To tension a crawler's track, its front idler slides forward on this member, which runs in a square guide 42 mm wide inside, with 4 mm corner radii and 285 mm of depth behind its mouth. The idler's steel fork is fixed to its front end, with its rear face 104 mm ahead of the mouth, the idler's axle lies 219 mm ahead of it, and a screw from the guide's rear pushes on a plate at the member's back end. Track pull presses it backward with 7 kN, a bump on the idler adds 3.5 kN upward, mud gets in, and 600 a year are wanted.

Bending at the guide's mouth decides the section: 3,500 × 219 = 767 N m. Square tube of 40 × 40 × 4 has a section modulus of about 5,500 mm³, so it sees 139 MPa, plus 13 MPa from the 7 kN thrust. S235 carries that, and no machining is needed.

The tube leaves 1 mm of play on each side of the guide, enough for paint and some dirt. Its outer corners have a radius of 8 mm and so stay clear of the guide's 4 mm corners. The length is 324 mm: 104 reach the fork and 220 stay in the guide, which spreads the tipping load over a long bearing. Behind it there is still room to slacken the track. Sawing to length is the whole job; both ends are square for welding.

The model, in CadQuery:

```python
"""Idler stem. z runs forward from its back end; the guide's mouth lies at z = 220."""

import cadquery as cq

TUBE_WALL = 4
STEM_Y = (640, 964)
STEM = 40  # EN 10219 40 x 40 x 4, with 1 mm of play a side in its guide


def box_tube(w, h, wall, length, inner_r):
    """Hollow section along z."""
    outer = (
        cq.Workplane("XY")
        .rect(w, h)
        .extrude(length)
        .edges("|Z")
        .fillet(wall + inner_r)
    )
    bore = (
        cq.Workplane("XY")
        .rect(w - 2 * wall, h - 2 * wall)
        .extrude(length)
        .edges("|Z")
        .fillet(inner_r)
    )
    return outer.cut(bore)


def make_idler_stem():
    return box_tube(STEM, STEM, TUBE_WALL, STEM_Y[1] - STEM_Y[0], TUBE_WALL)


result = make_idler_stem()
```
